On top of a robot's outer arm sits the panel where customers plug in their lines and where the cable conduit arrives. Datum: elbow axis, x toward the tool.

It rests on two legs with M4 threads at x = 17 and 65, y = ±28. The conduit's swivel stands at x = −15: a 29.8 mm neck goes through the panel and M4 screws come from above at y = ±26, with no access from below. The swivel turns ±170°, so plugs must keep at least 110 mm ahead of its axis.

To carry: three air unions and a network socket (M12), a 15-pin D-sub of shell size A, and, with no plug, a lamp and a push button (M12).

Room in the cover's roof: x = −46 to 156, y = ±38. The cover's well follows the panel's edge with 0.4 mm of play all round, and takes the conduit's side pull off the legs. Expect 50 N from a hand pushing a plug, and side pull from the conduit. 800 a year.

The connectors have to stand far ahead of the legs, so stiffness decides. With the D-sub at x = 138, 50 N acts 73 mm beyond the front screws. In 3 mm steel that bends the panel about 0.4 mm, with the holes counted; aluminium would give three times as much. It is laser-cut from DC01 and painted white. S355 would be no stiffer, and too hard for the swivel's pressed-in nuts: it has about 140 to 190 HB, and they need 150 at most. DC01 has about 120 at most and, at about 53 MPa under the 50 N, is strong enough.

The outline is 67 mm wide, round behind the swivel and square at the front.

- Air unions and network socket lie at x = 98 and 116, so every plug is 113 mm or more ahead of the swivel.
- The D-sub stands across the panel, with notches in its window for the jack posts.
- Lamp and button take no plugs and move back to x = 70.
- The swivel's neck fits a 30 mm hole, which takes the side pull. Beside it, two 5.4 mm holes hold pressed-in nuts, since no spanner reaches below.

CAD program (CadQuery, mm):

```python
"""User panel."""

import cadquery as cq

CLEAR = {3: 3.4, 4: 4.5, 5: 5.5, 6: 6.6, 8: 9}
CLINCH_HOLE = 5.4


def both_sides(*points):
    return [(x, side * y) for x, y in points for side in (-1, 1)]


def four(x, y, centre=0):
    return both_sides((centre - x, y), (centre + x, y))


PORT_THREAD = 12
DSUB_WINDOW = (28.8, 11.4)
DSUB_PITCH = 33.3
DSUB_NOTCH = 3.2
LEG_X = 41
LEG_Y = 38
LEG_TOP_SCREW = (24, 10)
PANEL_T = 3  # DC01 sheet, soft enough for the swivel's pressed-in nuts
PANEL_ROUND_X, PANEL_END_X = -8, 149.6
PANEL_R, PANEL_CORNER_R = 33.6, 2.6
PANEL_DSUB, PANEL_AIR, PANEL_NETWORK = (138, 0), [(98, -10.5), (98, 10.5), (116, -10.5)], (116, 10.5)  # their plugs stand beyond the swivel's reach
PANEL_LAMP = (70, -10.5)
PANEL_BUTTON = (70, 10.5)
SWIVEL_X = -15
SWIVEL_SCREWS = both_sides((0, 26))
SWIVEL_HOLE = 30


def dsub_cutout():
    """The window for the rear shell, with a notch at each end for a jack post."""
    length, width = DSUB_WINDOW
    return (
        cq.Workplane("XY")
        .box(width, length, PANEL_T, centered=(True, True, False))
        .union(cq.Workplane("XY").box(DSUB_NOTCH, DSUB_PITCH + DSUB_NOTCH, PANEL_T, centered=(True, True, False)))
        .edges("|Z and (<X or >X or <Y or >Y)")
        .fillet(1.5)
        .edges(cq.selectors.BoxSelector((-2, -15, -1), (2, 15, PANEL_T + 1)))
        .edges("|Z")
        .fillet(0.5)
    )


PANEL_SCREWS = four(LEG_TOP_SCREW[0], LEG_Y - LEG_TOP_SCREW[1], LEG_X)
PANEL_SWIVEL_NUTS = [(SWIVEL_X + x, y) for x, y in SWIVEL_SCREWS]
PANEL_PORTS = PANEL_AIR + [PANEL_NETWORK, PANEL_LAMP, PANEL_BUTTON]

panel = (
    cq.Workplane("XY")
    .moveTo(PANEL_ROUND_X, -PANEL_R)
    .lineTo(PANEL_END_X, -PANEL_R)
    .lineTo(PANEL_END_X, PANEL_R)
    .lineTo(PANEL_ROUND_X, PANEL_R)
    .threePointArc((PANEL_ROUND_X - PANEL_R, 0), (PANEL_ROUND_X, -PANEL_R))
    .close()
    .extrude(PANEL_T)
    .edges("|Z and >X")
    .fillet(PANEL_CORNER_R)
)

panel = (
    panel.faces(">Z")
    .workplane(origin=(0, 0, PANEL_T))
    .pushPoints(PANEL_SCREWS)
    .hole(CLEAR[4])
    .pushPoints(PANEL_SWIVEL_NUTS)
    .hole(CLINCH_HOLE)
    .pushPoints([(SWIVEL_X, 0)])
    .hole(SWIVEL_HOLE)
    .pushPoints(PANEL_PORTS)
    .hole(PORT_THREAD + 0.3)
    .cut(dsub_cutout().translate((*PANEL_DSUB, 0)))
)

result = panel
```
